- Links a welding robot's roll joint to its wrist, and houses both wrist motors.
- Datum: wrist centre; x forward, y along the bend axis.
- Roll hub: face at x = -688, Ø104, Ø72 spigot, twelve M4 on Ø93.
- Wrist body: Ø80, between y = -39 and 40, turning about y.
- Bend reducer: flange Ø70 seated at y = -48, body Ø52 inward, eight M3 on Ø61. Opposite it, a ball bearing of Ø52 at y = 40 to 47.
- Motors: 40 square, 95 long, along y at x = -99 (flange at y = -48) and x = -151.5 (flange at y = 48). Each hangs on a plate 4 thick, outside its flange, with slots for three M4: at x = 5, z = ±27 and at x = 28, z = 0 from the motor's axis. They slide for belt tension.
- Belts run outside the flanges, out to y = ±69, under flat covers on foam.
- Two Ø8 leads arrive through the hub. Their clamp, 38 wide, stands on z = -24 at x = -244 to -234, and takes two M4 from below at x = -239, y = ±6.
- Peak bending at the hub 345 N m; keep it light.
- IP65, spatter; 300 a year.

A tube, a motor housing and a fork in one hollow piece call for a casting. Sand moulds suit 300 a year, and A356 keeps the weight down. It parts on z = 0, and one core forms the inside.

The tube tapers from Ø81 to Ø76, with walls of 7 to 6 mm. At the hub 345 N m gives 345 000 / 27 750 = 12 MPa, so stiffness and sound casting set the wall, not strength. Toward the fork it swells sideways to take the motors.

Each cheek has an inner face at 41, which clears the wrist, a machined ledge at 48 for a motor, with a Ø52 bore for the reducer or the bearing, and a rim at 69. The belts run in the pocket between ledge and rim. Windows of 46 x 44 let the motors in from the side. A motor 95 long reaches into the far wall, which is hollowed to Ø36 for its end.

The mill leaves 1 mm collars round the cover screws, to limit the foam's squeeze. A pad inside holds a clamp for the leads.

The model, in build123d:

```python
"""Forearm."""

import math
from functools import cache
from typing import NamedTuple
from build123d import *

WAYS = {"+X": (1, 0, 0), "-X": (-1, 0, 0), "+Y": (0, 1, 0), "-Y": (0, -1, 0), "+Z": (0, 0, 1), "-Z": (0, 0, -1)}
PITCH = {3: 0.5, 4: 0.7, 5: 0.8, 6: 1, 8: 1.25, 10: 1.5, 12: 1.75, 32: 1.5}
TAP_DRILL = {3: 2.5, 4: 3.3, 5: 4.2, 6: 5, 8: 6.8, 10: 8.5, 12: 10.2, 32: 30.5}
CLEAR = {3: 3.4, 4: 4.5, 5: 5.5, 6: 6.6, 8: 9, 10: 11, 12: 13.5}
PILOT_PITCHES = 3  # a blind thread is drilled this much deeper
POINT = 0.3  # height of a drill's point, in diameters
REAM_STOCK = 0.2
LEAD_IN = 0.5
DRAFT = 1.5
UP = (Align.CENTER, Align.CENTER, Align.MIN)
DOWN = (Align.CENTER, Align.CENTER, Align.MAX)


def face(way, level=0, point=(0, 0)):
    """The plane that looks along way, at that level of its axis; point gives the two other coordinates in the order x, y, z."""
    origin = list(point)
    origin.insert("XYZ".index(way[1]), level)
    return Plane(tuple(origin), x_dir=(0, 1, 0) if way[1] == "X" else (1, 0, 0), z_dir=WAYS[way])


def polar(r, angle, centre=(0, 0)):
    return centre[0] + r * math.cos(math.radians(angle)), centre[1] + r * math.sin(math.radians(angle))


def ring(pcd, count, start=0, centre=(0, 0)):
    return [polar(pcd / 2, start + 360 * k / count, centre) for k in range(count)]


def grid(across, along):
    return [(a, b) for a in across for b in along]


class Holes(NamedTuple):
    """Like holes in the face that looks along way. kind: through, blind, ream (through), dowel (reamed, blind), tap (blind) or tap through; sink: a counterbore's diameter and depth; cone: a countersink's diameter."""

    way: str
    level: float
    points: list
    d: float
    depth: float
    kind: str = "through"
    sink: tuple = (0, 0)
    cone: float = 0

    def seats(self, lift=0):
        """Where the screws bear, lift above the face or the counterbore's floor."""
        return [face(self.way, self.level, p).offset(lift - self.sink[1]).location for p in self.points]

    def drilled(self):
        """Diameter of the drill, and the depth of its full diameter."""
        if self.kind == "tap":
            return TAP_DRILL[self.d], self.depth + PILOT_PITCHES * PITCH[self.d]
        if self.kind in ("ream", "dowel"):
            return round(self.d - REAM_STOCK, 1), self.depth + 0.5 * (self.kind == "dowel")
        return TAP_DRILL[self.d] if self.kind == "tap through" else self.d, self.depth

    def threads(self):
        return [{"male": False, "d": self.d, "pitch": PITCH[self.d], "from": tuple(at.position), "to": tuple((at * Pos(0, 0, -self.depth)).position)} for at in self.seats()]


class Bore(NamedTuple):
    """A stepped bore with a lead-in: steps are (diameter, depth from the mouth), widest first."""

    way: str
    level: float
    centre: tuple
    steps: list
    lead_in: float = LEAD_IN


FOREARM = 800  # J3 to the wrist centre
CROSSED_D = 60  # bore
CROSSED_OD = 90  # outer diameter
CROSSED_B = 13  # width
J4_BEARING = (CROSSED_D, CROSSED_OD, CROSSED_B)
ROLL_OUT_Z = 23
WAVE_BODY = 52
WAVE_SCREWS = ring(61, 8, 22.5)
J5_CENTRES = 99
J6_CENTRES = 151.5
GASKET_GAP = 1
COLLAR_D = {3: 6, 4: 7}  # by thread: covers and caps are screwed down on collars as high as the gasket's gap
DRUM_D = 280
DRUM_H = 100
DISC_Z = 102
DISC = [(0, 72), (118, 72), (118, 94), (144, 99), (144, 112), (137, 115), (136, 146), (0, 152)]  # as cast: radius, z
STOCK = 3  # on machined faces of the castings
ROLL_BOSS, J4_SEAT, J4_SEAL = 104, 56, (70, 85, 8)
HUB_X = J4_SEAT + ROLL_OUT_Z
HUB_FACE = 112
HUB_PILOT = 72
J4_BEARING_X = HUB_X + 2
JOURNAL_END = J4_BEARING_X + J4_BEARING[2]
ROLL_SEAM = JOURNAL_END + 2 + J4_SEAL[2]  # the retainer's front
ROOT_SCREWS = ring(93, 12, 15)
LEAD_T = 10
ROOT_X, ROOT_FLANGE = HUB_FACE - FOREARM, 7
TUBE_ROOT_D, TUBE_END_D, FOREARM_WALL = 81, 76, 6
CROTCH_X, CROTCH_R, SWELL_BLEND = -107, 39, 20
SWELL = [(-375, 30, 17, 12), (-308, 41, 23, 14), (-241, 49, 28, 15), (-174, 56, 35, 16), (CROTCH_X, 57, 36, 16)]  # x, half width, half height, corner radius
MOTOR_ROOM = [(-270, 24, 14, 8), (-225, 37, 23, 9), (-180, 40, 29, 9), (CROTCH_X, 40, 30, 9)]
CHEEK_R, CHEEK_IN, CHEEK_OUT, LEDGE, POCKET_R = 40, 41, 69, 48, 35.5
CHEEK_PAST = 5  # a cheek's rear arc is centred this far before its motor
CHEEKS = {"-Y": J5_CENTRES, "+Y": J6_CENTRES}
COVER_BOSS_R = 4.5
WINDOW = (46, 44, 6)  # a motor passes here
ENCODER_ROOM, ENCODER_Y = 36, 50  # a motor's encoder reaches into the far wall
SADDLE_X, SADDLE_H, SADDLE_PAD, SADDLE_GRIP = -244, 20, -24, 7  # the leads' clamp stands on a pad; it is screwed from below, and comes out with them through the J6 window
SADDLE_FOOT = Holes("-Y", -SADDLE_H, grid((-6, 6), (LEAD_T / 2,)), 4, 10.5, "tap")
SADDLE_HOLES = Holes("-Z", SADDLE_PAD - 16, [(SADDLE_X + x, y) for y, x in SADDLE_FOOT.points], CLEAR[4], 16, sink=(8, 16 - SADDLE_GRIP))
PLATE_SCREWS = [(5, -27), (5, 27), (28, 0)]  # from a motor's axis
ROOT_BORE = Bore("-X", ROOT_X, (0, 0), [(HUB_PILOT, 5)])
ROOT_HOLES, ROOT_COLLAR = Holes("-X", ROOT_X, ROOT_SCREWS, CLEAR[4], ROOT_FLANGE), 85
CHEEK_BORES = {way: Bore(way, WAYS[way][1] * LEDGE, (0, 0), [(WAVE_BODY, LEDGE - CHEEK_IN + 1)]) for way in CHEEKS}
J5_CASE_THREADS = Holes("-Y", -LEDGE, WAVE_SCREWS, 3, LEDGE - CHEEK_IN, "tap through")
PLATE_THREADS = {way: Holes(way, WAYS[way][1] * LEDGE, [(x - centres, z) for x, z in PLATE_SCREWS], 4, 10, "tap") for way, centres in CHEEKS.items()}
COVER_THREADS = {way: Holes(way, WAYS[way][1] * (CHEEK_OUT + GASKET_GAP), [*grid((-24, 31 - centres), (-33, 33)), (-28 - centres, 0)], 3, 8, "tap") for way, centres in CHEEKS.items()}
WRIST_R = 40
WRIST_HALF = 39
NOSE_D = 52
NOSE_END = -93
FLANGE_D = 50
ZERO_MARKS = {
    piece: Holes(way, level, [at], 2, 1, "blind")
    for piece, way, level, at in (
        ("Base", "+Y", DRUM_D / 2, (0, DRUM_H - 4)),
        ("Turret", "+Y", DISC[3][0], (0, DISC_Z + 4)),
        ("J4 retainer", "+X", ROLL_BOSS / 2, (0, ROLL_SEAM - 3)),
        ("J4 hub", "+X", ROLL_BOSS / 2, (0, ROLL_SEAM + 4)),
        ("Forearm", "+Z", CHEEK_R, (0, CHEEK_IN + 4)),
        ("Wrist body", "+Z", WRIST_R, (0, WRIST_HALF - 3)),
        ("Nose", "-X", -NOSE_D / 2, (0, NOSE_END + 3)),
        ("Tool flange", "-X", -FLANGE_D / 2, (0, NOSE_END - 4)),
    )
}


def spin(points, on=Plane.XY, mode=Mode.ADD, rounds=()):
    """Revolves a half section (r, z) about the normal of a plane; rounds are (corner number, radius)."""
    with BuildSketch(Plane(on.origin, x_dir=on.x_dir, z_dir=-on.y_dir)) as half:
        with BuildLine():
            Polyline(*points, close=True)
        make_face()
        for corner, radius in rounds:
            fillet(half.vertices().sort_by_distance(points[corner])[0], radius)
    return revolve(half.sketch, Axis(on.origin, on.z_dir), mode=mode)


def post(on, d, length, mode=Mode.ADD):
    """A cylinder that stands on a plane; a negative length goes into it."""
    with Locations(on):
        Cylinder(d / 2, abs(length), align=UP if length > 0 else DOWN, mode=mode)


def block(x, y, z, mode=Mode.ADD):
    """A box between two values of each coordinate."""
    with Locations((sum(x) / 2, sum(y) / 2, sum(z) / 2)):
        Box(abs(x[1] - x[0]), abs(y[1] - y[0]), abs(z[1] - z[0]), mode=mode)


def drill(*patterns):
    """Cuts patterns of holes: threads at their major diameter, blind holes with the drill's point."""
    for holes in patterns:
        r, (pilot, deep) = holes.d / 2, holes.drilled()
        if holes.cone:
            section = [(0, 0), (holes.cone / 2, 0), (r, r - holes.cone / 2)]
        elif holes.sink[0]:
            section = [(0, 0), (holes.sink[0] / 2, 0), (holes.sink[0] / 2, -holes.sink[1]), (r, -holes.sink[1])]
        else:
            section = [(0, 0), (r, 0)]
        section.append((r, -holes.depth))
        if holes.kind in ("tap", "dowel"):
            section += [(pilot / 2, -holes.depth), (pilot / 2, -deep)]
        section.append((0, -deep - POINT * pilot * (holes.kind in ("tap", "dowel", "blind"))))
        with BuildPart(mode=Mode.PRIVATE) as cutter:
            spin(section)
        with Locations(*[face(holes.way, holes.level, p) for p in holes.points]):
            add(cutter.part, mode=Mode.SUBTRACT)


def bore(*bores):
    for b in bores:
        section, depth = [(0, 0)], 0
        for d, deep in b.steps:
            section += [(d / 2 + b.lead_in, 0), (d / 2, -b.lead_in)] if b.lead_in and not depth else [(d / 2, -depth)]
            section.append((d / 2, -deep))
            depth = deep
        spin([*section, (0, -depth)], face(b.way, b.level, b.centre), Mode.SUBTRACT)


def skim(way, level, centre, size, depth=12):
    """Takes the stock off a face, over a rectangle."""
    with Locations(face(way, level, centre)):
        Box(*size, depth, align=UP, mode=Mode.SUBTRACT)


def collars(*patterns):
    """The collars that are left standing on a gasket's seat, round the screws of its cover."""
    for holes in patterns:
        for seat in holes.seats():
            post(seat, COLLAR_D[holes.d], -GASKET_GAP)


def drafted(on, a0, a1, b0, b1, r0, r1=None):
    """A casting's section with round corners: its sides a0 and a1 lean in from the parting at b = 0."""
    lean = math.tan(math.radians(DRAFT))
    with BuildSketch(on) as section:
        Polygon((a0, 0), (a0 - b0 * lean, b0), (a1 + b0 * lean, b0), (a1, 0), (a1 - b1 * lean, b1), (a0 + b1 * lean, b1), align=None)
        for radius, near in ((r0, True), (r1 or r0, False)):
            corners = [(a, b) for b in (b0, b1) for a in (a0 if near else a1,)]
            fillet([section.vertices().sort_by_distance(c)[0] for c in corners], radius)
    return section.sketch


def rounded(on, x0, x1, y0, y1, r):
    with BuildSketch(on) as outline:
        with Locations(((x0 + x1) / 2, (y0 + y1) / 2)):
            RectangleRounded(x1 - x0, y1 - y0, r)
    return outline.sketch


def round_holes(points, d):
    with Locations(*points):
        Circle(d / 2, mode=Mode.SUBTRACT)


def cheek_outline(way, r, on=Plane.XY):
    """A cheek seen along y: round about J5, and round behind its motor."""
    length = CHEEKS[way] - CHEEK_PAST
    with BuildSketch(on) as outline:
        with Locations((-length / 2, 0)):
            SlotCenterToCenter(length, 2 * r)
    return outline.sketch


def cheek_pocket(way):
    """The belt's pocket in a cheek, less the bosses of the cover screws."""
    with BuildSketch() as pocket:
        add(cheek_outline(way, POCKET_R))
        round_holes(COVER_THREADS[way].points, 2 * COVER_BOSS_R)
        offset(amount=-3.5)
        offset(amount=3.5)
    return pocket.sketch


@cache
def forearm_skin():
    """Tube, swelling and fork as cast; they part on z = 0."""
    lean = CHEEK_R * math.tan(math.radians(DRAFT))
    with BuildPart() as skin:
        flange = ROOT_X + ROOT_FLANGE + STOCK
        spin([(0, ROOT_X - STOCK - 2), (ROLL_BOSS / 2, ROOT_X - STOCK), (ROLL_BOSS / 2, flange - 1), (TUBE_ROOT_D / 2, flange), (TUBE_END_D / 2, CROTCH_X), (0, CROTCH_X)], face("+X"))
        loft([drafted(Plane.YZ.offset(x), -half, half, -high, high, r) for x, half, high, r in SWELL])
        fillet([edge for edge in skin.edges(Select.NEW) if edge.center().X < CROTCH_X - 1], SWELL_BLEND)
        with Locations(face("+Y", 0, (CROTCH_X, 0))):
            Cylinder(CROTCH_R, 2 * CHEEK_IN + 8)
        for way in CHEEKS:
            side = WAYS[way][1]
            with BuildPart(mode=Mode.PRIVATE) as cheek:
                extrude(cheek_outline(way, CHEEK_R, face(way, side * (CHEEK_IN - 2))), CHEEK_OUT - CHEEK_IN + 8)
                y0, y1 = sorted((side * CHEEK_IN, side * (CHEEK_OUT + STOCK + lean)))
                extrude(drafted(Plane.YZ.offset(-200), y0, y1, -CHEEK_R - 6, CHEEK_R + 6, 1), 250, mode=Mode.INTERSECT)
            add(cheek.part)
    return skin.part


@cache
def forearm_core():
    with BuildPart() as core:
        spin([(0, ROOT_X - 10), (TUBE_ROOT_D / 2 - FOREARM_WALL - 1, ROOT_X - 10), (TUBE_END_D / 2 - FOREARM_WALL, CROTCH_X), (0, CROTCH_X)], face("+X"))
        loft([rounded(Plane.YZ.offset(x), -half, half, -high, high, r) for x, half, high, r in MOTOR_ROOM], ruled=True)
        with Locations(face("+Y", 0, (CROTCH_X, 0))):
            Cylinder(CROTCH_R - 5, 2 * MOTOR_ROOM[-1][1] - 1)
        for way, centres in CHEEKS.items():
            with BuildSketch(face(way, WAYS[way][1] * (CHEEK_IN - 8), (-centres, 0))):
                RectangleRounded(*WINDOW)
            extrude(amount=CHEEK_OUT - CHEEK_IN + 18)
        post(face("-Y", 0, (-J6_CENTRES, 0)), ENCODER_ROOM, ENCODER_Y)
        post(face("+Y", 0, (-J5_CENTRES, 0)), ENCODER_ROOM, LEDGE + STOCK + 1)  # opens into the J6 belt's pocket
        block((SADDLE_X - 3, SADDLE_X + LEAD_T + 3), (-CHEEK_R, CHEEK_R), (-CHEEK_R, SADDLE_PAD), Mode.SUBTRACT)
    return core.part


with BuildPart() as forearm:
    add(forearm_skin())
    add(forearm_core(), mode=Mode.SUBTRACT)
    post(face("-X", ROOT_X), ROLL_BOSS + 2, 10, Mode.SUBTRACT)
    spin([(ROOT_COLLAR / 2, 0), (ROLL_BOSS, 0), (ROLL_BOSS, 5), (ROOT_COLLAR / 2, 5)], face("+X", ROOT_X + ROOT_FLANGE), Mode.SUBTRACT)  # seat of the screw heads
    for way in CHEEKS:
        side = WAYS[way][1]
        skim(way, side * CHEEK_OUT, (-70, 0), (240, 90))
        extrude(face(way, side * LEDGE) * cheek_pocket(way), CHEEK_OUT - LEDGE, dir=WAYS[way], mode=Mode.SUBTRACT)
    collars(*COVER_THREADS.values())
    bore(ROOT_BORE, *CHEEK_BORES.values())
    drill(ROOT_HOLES, J5_CASE_THREADS, *PLATE_THREADS.values(), *COVER_THREADS.values(), SADDLE_HOLES, ZERO_MARKS["Forearm"])

result = forearm.part
```
